Two of these per case (6,000 a year), stacked 110 to 220 mm above the padded floor, keep a camera, a probe and a carton apart and off the shell, whose inside grows over that height from 614.4 x 454.4 to 618.2 x 458.2 mm. From the shell's centre (x right, y rear), the camera is 350 x 290 mm about x = -90, with 120 mm wide housings there, 30 mm proud at the rear and 25 mm in front; the probe lies along x = 153, 80 mm wide from y = 200 to 148, 70 mm to y = 0 and 28 mm from y = -37 to -145; the carton and papers fill x = 223 to 283 over 340 mm and are lifted out by hand. A pressure vent opens through the shell's front wall at x = 25, 151 mm above the padded floor, and the foam must not cover it. Knocks come from every side, and the contents must not scratch.

The layer is a wall between three loose things and a hard shell, so it is closed-cell polyethylene foam, 55 mm thick, routed right through. Every inside corner has a radius of 7 mm or more, for a stout cutter.

One outline of 619.3 x 459.3 mm serves both heights: it presses on the shell by 2.5 mm a side at the bottom and 0.5 mm at the top.

The camera's cavity is 356 x 296 mm, with bays for its housings. At least 23 mm of foam stands between neighbouring pockets. The carton's slot is 408 mm long and widens at the front, so that fingers reach in.

Nine tapered notches in three outer sides leave ribs that can crush in a knock, where a solid edge would be stiffer. The right one in front, open from x = 1 to 87 at the shell, also lets the vent breathe. The thinnest place is 15 mm, between the cavity and the left middle notch.

The part in CadQuery (millimetres):

```python
"""Upper layer."""

from math import radians, tan
import cadquery as cq

LENGTH, WIDTH, CORNER_R = 620, 460, 18
BASE_DEPTH = 296
DRAFT = 1
CUT_R = 7
FOAM_FIT = 1.5
FLOOR_T = 25
PLANK = 55
CAVITY_X, CAVITY_L, CAVITY_W = -90, 356, 296
BAY_L, BAY_DEPTH, BAY_R, BAY_CORNER_X, BAY_END_X = 174, 33, 30, -29, 30
STEP_L, STEP_DEPTH, STEP_R = 130, 28, 10
LONG_NOTCHES = ((-134, 86, 60, 36), (0, 64, 40, 31), (134, 86, 60, 36))  # from the cavity's middle; mouth, root, depth
END_NOTCHES = ((-168, 42, 8, 25), (-15, 147, 113, 27), (168, 42, 8, 25))
POCKET_X, POCKET_REAR = 153, 204
POCKET_SIDE = ((42, POCKET_REAR, CUT_R), (42, 146, CUT_R), (37, 141, 2), (37, -15, 15), (28, -34, CUT_R), (15, -34, 3), (15, -150, CUT_R))  # half width, y, radius
SLOT_X0, SLOT_X1 = 220, 286
FLARE_X, FLARE_YS, FLARE_R = 202, (-80, -52), 20  # the slot widens for the fingers
FLOOR_Z = -BASE_DEPTH + FLOOR_T

thick = PLANK
depth = -FLOOR_Z - 3 * PLANK
pocket = True


def station(side, along=0):
    """A place on the inside opening: x points out of the case, y along its wall."""
    turn, half = {"right": (0, LENGTH), "rear": (90, WIDTH), "left": (180, LENGTH), "front": (-90, WIDTH)}[side]
    return cq.Location((0, 0, 0), (0, 0, 1), turn) * cq.Location((half / 2, along, 0))


def slope(height, angle=DRAFT):
    return height * tan(radians(angle))


def rim(out):
    """The opening's outline, moved outward, as thick as the layer."""
    return (
        cq.Workplane("XY")
        .box(LENGTH + 2 * out, WIDTH + 2 * out, thick, centered=(True, True, False))
        .edges("|Z")
        .fillet(CORNER_R + out)
    )


def outline(*points):
    """A prism on a polygon of points (x, y), or (x, y, r) for a rounded corner."""
    shape = cq.Workplane("XY").polyline([p[:2] for p in points]).close().extrude(thick)
    for p in points:
        if len(p) > 2:
            corner = cq.selectors.NearestToPointSelector((p[0], p[1], thick / 2))
            shape = shape.edges("|Z").edges(corner).fillet(p[2])
    return shape


def symmetric(middle, side):
    """An outline from the points of its right side, mirrored about x = middle."""
    return outline(*[(middle + x, *rest) for x, *rest in side], *[(middle - x, *rest) for x, *rest in side[::-1]])


out = FOAM_FIT - slope(depth)
x0, x1, y, bay = CAVITY_X - CAVITY_L / 2, CAVITY_X + CAVITY_L / 2, CAVITY_W / 2, CAVITY_X - BAY_L / 2
a, b = CAVITY_X - STEP_L / 2, CAVITY_X + STEP_L / 2

layer = rim(out)

notches = [(station("rear", -CAVITY_X - at), *size) for at, *size in LONG_NOTCHES] + [(station("front", CAVITY_X + at), *size) for at, *size in LONG_NOTCHES]
for place, mouth, root, deep in notches + [(station("left", -at), *size) for at, *size in END_NOTCHES]:
    notch = outline((0, -mouth / 2), (0, mouth / 2), (-deep, root / 2, CUT_R), (-deep, -root / 2, CUT_R))
    layer = layer.cut(cq.Workplane(obj=notch.val().moved(place)))

layer = layer.cut(
    outline((x0, -y, CUT_R), (a, -y, STEP_R), (a, -y - STEP_DEPTH, CUT_R), (b, -y - STEP_DEPTH, CUT_R), (b, -y, STEP_R), (x1, -y, CUT_R), (x1, y, CUT_R),
            (BAY_END_X, y, CUT_R), (BAY_CORNER_X, y + BAY_DEPTH, CUT_R), (bay, y + BAY_DEPTH, BAY_R), (bay, y, 2), (x0, y, CUT_R))
)
layer = layer.cut(
    outline((SLOT_X0, POCKET_REAR, CUT_R), (SLOT_X1, POCKET_REAR, CUT_R), (SLOT_X1, -POCKET_REAR, CUT_R), (FLARE_X, -POCKET_REAR, CUT_R),
            (FLARE_X, FLARE_YS[0], FLARE_R), (SLOT_X0, FLARE_YS[1], FLARE_R))
)
if pocket:
    layer = layer.cut(symmetric(POCKET_X, POCKET_SIDE))

result = layer
```
